Squeezed by the palm, this part lifts a lock pin and so frees the gate of a safety hook.

Datum: its pivot, with x along the lever toward the lock pin, y toward the palm, mid-plane z = 0; mm.
- Pivot pin at (0, 0) and lock pin at (28, −2.5) are alike: shank 8.35, tail 6, both fixed in the lever.
- Between its sides it must clear two bushes, 19 over their ends, and the gate's plates, 18 over their outsides.
- A spring coil of 9.1 radius surrounds the pivot. The spring's leg pushes toward the palm at x = −18, y = 11.5.
- It turns 33° anticlockwise, then lands on the hook's 7 thick spine at x = −28.5, y = 11.5. Beyond x = −31 the spine rises past that height.
- Hand load: up to 40 N. The lock's own load bypasses this part.
- Gloves, rain, cement dust. 60,000 a year.

With only the hand to carry, 2 mm S355 strip is enough, stamped and folded in a progressive die, then zinc plated. A channel gives both pins two supports and the palm a smooth back. It is 19.5 mm inside, which leaves 0.5 mm in all over the bushes and 0.75 mm a side over the gate's plates.

The web's inner face lies at y = 11.5, where the spring pushes and the spine stops it. Its front end is 38 mm from the pivot, so the palm moves it 22 mm. A notch there, 8.4 mm wide and 4.5 mm deep, lets the rising spine through.

One cheek has 8.5 mm holes for the shanks and the other 6 mm holes for the tails, so each pin's shoulder seats inside the second cheek. At the front, tabs step 5 mm inward on each side, and a small relief parts them from the web's bend. The tail is rounded at 11 mm about the lock pin.

CAD program (CadQuery, mm):

```python
"""Palm lever."""

from math import acos, atan2, cos, degrees, hypot, radians, sin
import cadquery as cq

LEVER_SLANT = -44
ROD = (28, -2.5)  # in the lever
LEVER_HOLE, LEVER_TAIL = 8.5, 6
LEVER_T, LEVER_BEND_R, LEVER_INSIDE = 2, 2, 19.5
LEVER_FRONT, LEVER_REAR, LEVER_WEB, TAIL_R, NOTCH_R = -35.5, 30.5, 13.5, 11, 1.2
TAB_STEP = dict(way=180 - LEVER_SLANT, at=19.5, depth=5, angle=55)  # the tabs step in toward the hook's spine
FORK_L, FORK_W = 4.5, 8.4  # the web's end straddles the spine
LEVER_ROOF = LEVER_WEB - LEVER_T
LEVER_FOLD = LEVER_ROOF - LEVER_BEND_R


def polar(radius, angle):
    return cq.Vector(radius * cos(radians(angle)), radius * sin(radians(angle)), 0)


def outline(*arcs):
    """A wire of arcs (x, y, radius) and the tangents between them, anticlockwise. A hollow arc has a negative radius, a corner 0."""
    tangents = []
    for (x0, y0, r0), (x1, y1, r1) in zip(arcs, arcs[1:] + arcs[:1]):
        lean = round((r0 - r1) / hypot(x1 - x0, y1 - y0), 9)
        angle = degrees(atan2(y1 - y0, x1 - x0) - acos(lean))
        out = polar(1, angle)
        tangents.append((cq.Vector(x0, y0, 0) + out * r0, cq.Vector(x1, y1, 0) + out * r1, polar(1, angle + 90)))
    rim = []
    for (_, arrive, heading), (leave, onward, _) in zip(tangents[-1:] + tangents, tangents):
        if (leave - arrive).Length > 1e-5:
            rim.append(cq.Edge.makeTangentArc(arrive, heading, leave))
        if (onward - leave).Length > 1e-5:
            rim.append(cq.Edge.makeLine(leave, onward))
    return cq.Wire.assembleEdges(rim)


def step_flat(depth, angle, t, r):
    """The straight between the two bends of a step in sheet."""
    return (depth - (2 * r + t) * (1 - cos(radians(angle)))) / sin(radians(angle))


def cheek(shape, inside, t, r, way, at, depth, angle):
    """A channel's upper cheek, which steps inward from the distance `at` in the direction `way`."""
    bend = ((r + t / 2) * sin(radians(angle)), -(r + t / 2) * (1 - cos(radians(angle))))
    across = cq.Plane(origin=polar(150, way + 90), xDir=polar(1, way), normal=polar(1, way - 90))
    core = (
        cq.Workplane(across)
        .moveTo(-60, 0)
        .vLineTo(inside / 2 + t / 2)
        .hLineTo(at)
        .tangentArcPoint(bend)
        .polarLine(step_flat(depth, angle, t, r), -angle)
        .tangentArcPoint(bend)
        .hLine(60)
        .vLineTo(0)
        .close()
        .extrude(300)
    )
    prism = cq.Workplane("XY").add(shape).toPending().extrude(inside)
    # the top of the core is the middle of the sheet
    middle = prism.intersect(core).faces().filter(lambda f: f.normalAt().z > 0.1).vals()
    sheet = [face.thicken(side * t / 2) for face in middle for side in (1, -1)]
    return cq.Workplane(obj=sheet[0].fuse(*sheet[1:]).clean())


def web(x0, x1, fold, side, inside, t, r):
    """A channel's web and its two bends, on that side of the fold line."""
    start = cq.Workplane("YZ", origin=(x0, 0, 0))
    trough = (
        start.center(fold, 0)
        .slot2D(inside + 2 * t, 2 * (r + t), 90)
        .slot2D(inside, 2 * r, 90)
        .extrude(x1 - x0)
    )
    opening = (
        cq.Workplane("YZ", origin=(x0, 0, 0))
        .center(fold - side * inside / 2, 0)
        .rect(inside, 2 * inside)
        .extrude(x1 - x0)
    )
    return trough.cut(opening)


def lever_outline():
    return outline(
        (LEVER_REAR, LEVER_FOLD, 0), (LEVER_FRONT, LEVER_FOLD, 0), (LEVER_FRONT - NOTCH_R, LEVER_FOLD - 0.3, -NOTCH_R),  # relief
        (-40, 8.5, 2), (-35, -1.5, 6),  # tab
        (-20, -36.5, -30), (-9, 12.5, 20), (12, -19.5, -12),  # lower edge
        (*ROD, TAIL_R), (LEVER_REAR + 1.5, LEVER_FOLD, -1.5))


lever = (
    cheek(lever_outline(), LEVER_INSIDE, LEVER_T, LEVER_BEND_R, **TAB_STEP)
    .mirror("XY", union=True)
    .union(web(LEVER_FRONT, LEVER_REAR, LEVER_FOLD, 1, LEVER_INSIDE, LEVER_T, LEVER_BEND_R))
)
for hole, side in (LEVER_HOLE, -1), (LEVER_TAIL, 1):
    lever = lever.cut(
        cq.Workplane("XY").pushPoints([(0, 0), ROD]).circle(hole / 2).extrude(side * LEVER_INSIDE)
    )
fork = (
    cq.Workplane("XZ")
    .center(LEVER_FRONT, 0)
    .rect(2 * FORK_L, FORK_W)
    .extrude(-LEVER_WEB)
    .edges("|Y")
    .fillet(LEVER_T / 2)
)

result = lever.cut(fork)
```
